This is the air cylinder that lifts a relief valve's plug for cleaning. Heights run up from its open lower end.

A 108 mm ring, 6 thick, lies in the mouth; its key, 7.4 wide, reaches 55.7 from the axis and must stop the cylinder turning at 40 Nm. On the ring rests a 104.8 mm cover up to 23.5, held by a round wire snap ring (DIN 7993 B 105) at 10.5. The cover's 3 mm O-ring sits at 16.5, on a 100.2 mm root, and goes 6 deeper during fitting.

The piston's rim is 102.4 mm. Its 3 mm O-ring, on a 97.6 mm root, travels from 41 to 61; its top must stop at 66. Air enters below it through a G 1/8 fitting with a 4.5 mm thread and a 14 x 1.5 washer.

A spring tube with a 57.9 mm spigot, 8 long, is welded on top at 74. Air 8 bar; 250 N sideways 124 above the top. 1,000 a year.

Two O-rings must get past a groove, and one of them past a port too, without being cut, and that shapes the bore. It is 105 mm at the cover and narrows by a cone to 103 mm for the piston, whose ring so passes the snap ring's groove and the air port untouched. The port is at 29, above the cover's O-ring even when that is pressed 6 mm deeper. A ramp behind the groove leads that ring in.

The body is an investment cast cup of 304, turned all over, with bore and groove in one chucking. It is 112 mm outside. At 8 bar the 3.5 mm wall sees 0.8 x 52.5 / 3.5 = 12 MPa.

The 8 mm roof stops the piston at 66 and takes the tube's spigot, which keeps the weld away from the bore. A 16 mm spot face gives the washer a flat seat, and the thread ends flush inside. An 8 mm notch in the mouth takes the key.

The part in CadQuery (millimetres):

```python
"""Cylinder."""

import cadquery as cq
from math import cos, radians

PLAY = 0.2
LEAD_IN = (0.7, 2)
LANTERN_RING_T = 6
LANTERN_RING_R = 54
NOTCH_W = 8
CYLINDER_R, CYLINDER_H = 56, 74
CYLINDER_BORE_R, CYLINDER_ROOF, SOCKET_R = 52.5, 8, 29
PISTON_BORE_R, PISTON_BORE_AT, PISTON_BORE_CONE = 51.5, 37.5, 3  # narrower, so the piston's O-ring passes ring groove and air port untouched
AIR_AT = 29
AIR_D = 9.73
AIR_FACE = 55.5
AIR_FACE_D = 16
SNAP_AT, SNAP_WIRE, SNAP_SEAT_R = 4.5, 3.2, 1.8  # DIN 7993 B for 105
SNAP_SLACK = SNAP_SEAT_R - SNAP_WIRE / 2
SNAP_RISE = SNAP_SLACK * cos(radians(30))  # the wire bears on both seats at 30 degrees to the axis
SNAP_GROOVE_AT = LANTERN_RING_T + SNAP_AT + SNAP_RISE
SNAP_RAMP = (CYLINDER_BORE_R + 1, SNAP_GROOVE_AT + 1), (CYLINDER_BORE_R, SNAP_GROOVE_AT + 4)  # the unloaded flank leads the cover's O-ring in

step, ceiling = LANTERN_RING_T + PLAY, CYLINDER_H - CYLINDER_ROOF  # the lantern bears on the cover, not on this step
mouth = LANTERN_RING_R + 2 * PLAY

cylinder = (
    cq.Workplane("XZ")
    .moveTo(mouth, 0)
    .lineTo(CYLINDER_R - 0.5, 0)
    .tangentArcPoint((0.5, 0.5))
    .lineTo(CYLINDER_R, CYLINDER_H - 1.2)
    .tangentArcPoint((-1.2, 1.2))
    .lineTo(SOCKET_R + 0.5, CYLINDER_H)
    .tangentArcPoint((-0.5, -0.5))
    .lineTo(SOCKET_R, ceiling)
    .lineTo(PISTON_BORE_R, ceiling)
    .lineTo(PISTON_BORE_R, PISTON_BORE_AT)
    .lineTo(CYLINDER_BORE_R, PISTON_BORE_AT - PISTON_BORE_CONE)
    .lineTo(CYLINDER_BORE_R, step + LEAD_IN[1])
    .lineTo(CYLINDER_BORE_R + LEAD_IN[0], step)
    .lineTo(mouth, step)
    .close()
    .revolve(360, (0, 0, 0), (0, 1, 0))
)

snap_seat = (
    cq.Workplane("XZ")
    .moveTo(CYLINDER_BORE_R - SNAP_SLACK, SNAP_GROOVE_AT)
    .circle(SNAP_SEAT_R)
    .revolve(360, (0, 0, 0), (0, 1, 0))
)
snap_ramp = (
    cq.Workplane("XZ")
    .polyline([(CYLINDER_BORE_R, SNAP_GROOVE_AT), *SNAP_RAMP])
    .close()
    .revolve(360, (0, 0, 0), (0, 1, 0))
)
notch = (
    cq.Workplane("XY")
    .box(CYLINDER_R + 1, NOTCH_W, step, centered=(False, True, False))
    .translate((-CYLINDER_R - 1, 0, 0))
)
cylinder = cylinder.cut(snap_seat).cut(snap_ramp).cut(notch)

result = (
    cylinder
    .copyWorkplane(cq.Workplane("YZ", origin=(CYLINDER_R, 0, 0)))
    .pushPoints([(0, AIR_AT)])
    .cboreHole(AIR_D, AIR_FACE_D, CYLINDER_R - AIR_FACE, depth=AIR_D)
)
```
